Design the upper of two insulating layers in a round furnace roof. The chamber runs at up to 1700 °C, and the lower layer shields yours. Twenty a year.

Datum: furnace axis, your underside. The lower layer is 520 mm across and carries you. A steel shell with a bore of 521 surrounds both. Heater plugs reach 100 mm down from your top face through both layers, of which the lower takes 50.

The cover's upper step, 194 across, drops through your middle and needs 1.5 mm all round. Eight heater plugs, 24 wide and 54 long with round ends, pass on radius 128, long side tangential, at 22.5° and every 45° on. They hang by heads 34 wide on your top face. A sight tube of 22 mm passes at y = -135 on the underside, leaning outward toward -y at 34° from upright.

Fibre board insulates well, weighs little and cuts dry on a router without tooling, so I take a plain disc, 520 across and 50 thick, which brings the top face right under the plugs' heads.

The middle hole is 197, straight through. The cover then drops in with 1.5 mm all round and takes its seat on the layer below, not on this one.

The heater slots are 24.5 wide with round ends, a quarter of a millimetre clear of each plug's side. That is enough to draw a plug out and little enough to hold the heat in. Each head still bears on almost 5 mm of board on either side. Between slot and middle hole 17 mm of board remain.

A router with an upright spindle cannot cut a leaning hole, so the sight tube's passage is drilled in a jig at 34°, 22.2 in diameter. It runs between two heater slots.

The part in OpenSCAD (millimetres):

```openscad
// Roof backing.

$fn = 192;
eps = 0.01;

DECK_Z = 980;
BAR = 40;  // profile 40 x 40, slot 8
MID_RAIL_Z = 420;
TRAY_T = 5;
TRAY_Z = MID_RAIL_Z + BAR / 2 + TRAY_T;
CHAMBER_H = 210;
LINING_D = 520;
BOARD_T = 50;
CASING_FLOOR_T = 3;
LINING_Z = TRAY_Z + CASING_FLOOR_T;
RING_Z = LINING_Z + 2 * BOARD_T;
PIER_H = 27;
PIER_SUNK = 5;
PIER_KEY = 2;
HEARTH_T = 10;
HEARTH_Z = RING_Z + PIER_H - PIER_SUNK - PIER_KEY + HEARTH_T;
ROOF_Z = HEARTH_Z + CHAMBER_H;
HEATER_R = 128;
HEATER_LEGS = 30;
HEATER_ANGLES = [for (k = [0:7]) 112.5 + 45 * k];
PLUG_SLOT_W = 24.5;
SEAT_HIGH_D = 197;
SIGHT_D = 22;
SIGHT_L = 455;
SIGHT_ANGLE = 34;
SIGHT_Y = -231;
SIGHT_OUT = 133;
SIGHT_HOLE = SIGHT_D + 0.2;

SIGHT_WAY = [0, -sin(SIGHT_ANGLE), cos(SIGHT_ANGLE)];
SIGHT_FOOT = [0, SIGHT_Y, DECK_Z] + SIGHT_WAY * (SIGHT_OUT - SIGHT_L);

// The sight tube's axis at the height z above a board's foot.
function sight_line(foot, z) =
    SIGHT_FOOT + SIGHT_WAY * ((foot + z - SIGHT_FOOT[2]) / SIGHT_WAY[2]) - [0, 0, foot];

module tube(d, bore, length) {
    difference() {
        cylinder(d = d, h = length);
        translate([0, 0, -eps])
            cylinder(d = bore, h = length + 2 * eps);
    }
}

// The section round both legs of a U heater, which lie along y.
module obround(width) {
    hull()
        for (y = [-HEATER_LEGS / 2, HEATER_LEGS / 2])
            translate([0, y])
                circle(d = width);
}

module roof(seat_d, foot) {
    difference() {
        tube(LINING_D, seat_d, BOARD_T);

        for (a = HEATER_ANGLES)
            rotate([0, 0, a])
                translate([HEATER_R, 0, -eps])
                    linear_extrude(height = BOARD_T + 2 * eps)
                        obround(PLUG_SLOT_W);

        translate(sight_line(foot, -SIGHT_HOLE))
            rotate([SIGHT_ANGLE, 0, 0])
                cylinder(d = SIGHT_HOLE, h = SIGHT_L);
    }
}

roof(SEAT_HIGH_D, ROOF_Z + BOARD_T);
```
